We need 3,000 covers a year for the belt side of a robot's lower arm. The cover keeps coolant and fingers off a running belt and takes the odd knock. From the shoulder joint's axis (y rearward, z up the arm), its rim runs round (50, 140) at 53 mm radius and (0, 330) at 55 mm, passing (104, 161), (94, 243) and (65, 319) behind, and (−37, 281), (−12, 217) and (−4, 157) in front. It seals on a foam gasket 1 mm thick when fitted. Nine M4 cap screws stand near (31, 99), (95, 190), (70, 288), (44, 347), (−13, 376), (−47, 324), (−15, 253), (0, 186) and (3, 157). Pulleys turn about (0, 330) and (50, 157); their end screws reach 14.3 mm above the cover's sealing face. Dealers remove the cover to change the belt.

A curved, closed shell without threads, 3,000 times a year, is a moulding. PC-ABS is tough against knocks; its life in the customer's coolant has to be tested.

The shell rises 23 mm from the rim to a small flat crown, with 2.5 mm walls. That leaves 20.5 mm inside, about 6 mm over the pulleys' end screws. It narrows all the way up, so it leaves the mould without slides, and the rounded form sheds chips.

The screw heads sit in wells 8 mm across, with a boss wall of about 1.9 mm. Each well has a floor 3.5 mm above the sealing face. A pressed steel sleeve passes through that floor and the gasket, so the screw clamps steel on metal. The plastic can't creep under the head, and the foam is always squeezed to the same 1 mm. The sprue's stub stays inside, out of sight.

The model, in FreeCAD:

```python
"""Arm belt cover. The brief's y and z are x and y here; z = 0 is the sealing face, and z points away from the arm."""

import math
import FreeCAD as App
import Part
from FreeCAD import Vector

ARM_LONG = 330
J3 = (0, ARM_LONG)  # in the lower arm
FADE = math.sqrt(3) - 2


def polar(centre, radius, *angles):
    return [(centre[0] + radius * math.cos(math.radians(a)), centre[1] + radius * math.sin(math.radians(a))) for a in angles]


def between(first, last, share):
    return [tuple(a + (b - a) * share for a, b in zip(p, q)) for p, q in zip(first, last)]


def slopes(points):
    """The tangents of a closed cubic spline at its points."""
    count = len(points)
    return [Vector(*(sum(-3 * FADE ** j * (points[(k + j) % count][i] - points[k - j][i]) for j in range(1, 8)) for i in range(len(points[0])))) for k in range(count)]


def controls(points):
    """The poles of a closed cubic spline through points in space."""
    count = len(points)
    return [Vector(*(math.sqrt(3) * sum(FADE ** abs(j) * points[(k + j) % count][i] for j in range(-20, 21)) for i in range(3))) for k in range(count)]


def inset(outline, by):
    """An anticlockwise outline, moved inward."""
    return [(u - by * way.y / way.Length, v + by * way.x / way.Length) for (u, v), way in zip(outline, slopes(outline))]


COVER_WALL = 2.5
GASKET = 1
CHEEK_R = 55
ARM_BOW = (50, 140)  # centre of the kidney's lower end
ARM_RIM = [*polar(ARM_BOW, 53, 186, 203, 217, 229, 240, 251, 262, 273, 285, 300, 320, 346), (104, 161), (102, 201), (94, 243), (80, 283), (65, 319),
           *polar(J3, CHEEK_R, 22, 52, 82, 112, 142, 172, 202), (-37, 281), (-22, 250), (-12, 217), (-7, 185), (-4, 157)]
SCREW_INSET = 7.5
WELL_D = 8
WELL_FLOOR = 3.5
PIP_D = 9
PIP_HIGH = 2.5


def crown(rim, spine, share=0.3):
    """The flat top of a cover: its rim drawn in toward a middle line."""
    line = [between([a], [b], k / 20)[0] for a, b in zip(spine, spine[1:]) for k in range(21)]
    return between([min(line, key=lambda q: math.dist(p, q)) for p in rim], rim, share)


ARM_CROWN = crown(ARM_RIM, [ARM_BOW, (49, 190), (40, 240), J3])
ARM_HIGH = 23
ARM_SCREWS = [4.5, 12.75, 15.2, 17, 19.8, 22.5, 25, 27, 28]
ARM_STUB = (68, 240)
ARM_PIPS = [(76, 188)]
SLEEVE_D = 6


def screws_of(rim, screws):
    line = inset(rim, SCREW_INSET)
    ways, spots = slopes(line), []
    for at in screws:
        a, b, t = int(at), (int(at) + 1) % len(line), at % 1
        p = Vector(*line[a]) * ((1 + 2 * t) * (1 - t) ** 2) + ways[a] * (t * (1 - t) ** 2) + Vector(*line[b]) * (t * t * (3 - 2 * t)) + ways[b] * (t * t * (t - 1))
        spots.append((round(p.x, 1), round(p.y, 1)))
    return spots


def spline(poles, knots):
    """A cubic edge that starts and ends on its outer poles."""
    curve = Part.BSplineCurve()
    curve.buildFromPolesMultsKnots(poles, [4] + [1] * (len(knots) - 2) + [4], [float(k) for k in knots], False, 3)
    return curve.toShape()


def hoop(points):
    """A smooth closed line through points in space, in two halves."""
    ways, poles = slopes(points), controls(points)
    count, half = len(points), len(points) // 2
    start, middle = Vector(*points[0]), Vector(*points[half])
    lead, turn = ways[0] * (1 / 3), ways[half] * (1 / 3)
    first = spline([start, start + lead, *poles[1:half], middle - turn, middle], range(half + 1))
    second = spline([middle, middle + turn, *poles[half + 1:], start - lead, start], range(2 * half, 2 * count + 1, 2))
    return Part.Wire([first, second])


def lofted(rows):
    """A solid through (height, outline) rows."""
    return Part.makeLoft([hoop([(u, v, high) for u, v in outline]) for high, outline in rows], True, False, False, 8)


def dome(rim, top, high, low=0, full=2.7):
    """A cover's bulge over z = 0, from its rim to a small flat crown."""
    rows = []
    for k in range(10):
        turn = math.radians(9.6 * k)
        reach = (math.cos(turn) ** full + math.sin(turn) ** full) ** (-1 / full)
        rows.append((reach * math.sin(turn), 1 - reach * math.cos(turn) + 0.06 * reach * math.sin(turn)))
    return lofted([(low + (high - low) * up / rows[-1][0], between(rim, top, share / rows[-1][1])) for up, share in rows])


def rod(at, foot, top):
    """A round upright body between two (diameter, height) steps."""
    return Part.makeCone(foot[0] / 2, top[0] / 2, top[1] - foot[1], Vector(at[0], at[1], foot[1]))


def with_pips(bulge, d):
    body = bulge
    high = ARM_HIGH + PIP_HIGH + 1
    for at in ARM_PIPS:
        # widens toward its foot
        pip = rod(at, (d + 0.06 * 12, high - 12), (d, high))
        body = body.fuse(pip.common(bulge.translated(Vector(0, 0, PIP_HIGH))))
    return body


def cover_skin():
    return with_pips(dome(ARM_RIM, ARM_CROWN, ARM_HIGH), PIP_D)


def cover_sprue():
    """Widens from the nozzle to the crown; what stands inside the cover stays."""
    return rod(ARM_STUB, (2.2, -36), (4.6, ARM_HIGH))


def cover_room(spots):
    """The hollow, with a boss round each screw well."""
    room = with_pips(dome(inset(ARM_RIM, COVER_WALL), ARM_CROWN, ARM_HIGH - COVER_WALL, -1), PIP_D - 4)
    bosses = [rod(at, (WELL_D + 3.6, -2), (WELL_D + 3.7 + 0.04 * ARM_HIGH, ARM_HIGH)) for at in spots]
    for body in [cover_sprue(), *bosses]:
        room = room.cut(body)
    return room


def cover_wells(spots):
    wells = []
    for at in spots:
        wells.append(rod(at, (SLEEVE_D - 0.1, -GASKET), (SLEEVE_D - 0.06, WELL_FLOOR)))
        wells.append(rod(at, (WELL_D, WELL_FLOOR), (WELL_D + 0.035 * ARM_HIGH, ARM_HIGH + 1)))
    return wells


spots = screws_of(ARM_RIM, ARM_SCREWS)
shell = cover_skin().cut(cover_room(spots))
for well in cover_wells(spots):
    shell = shell.cut(well)

result = shell
Part.show(result)
```
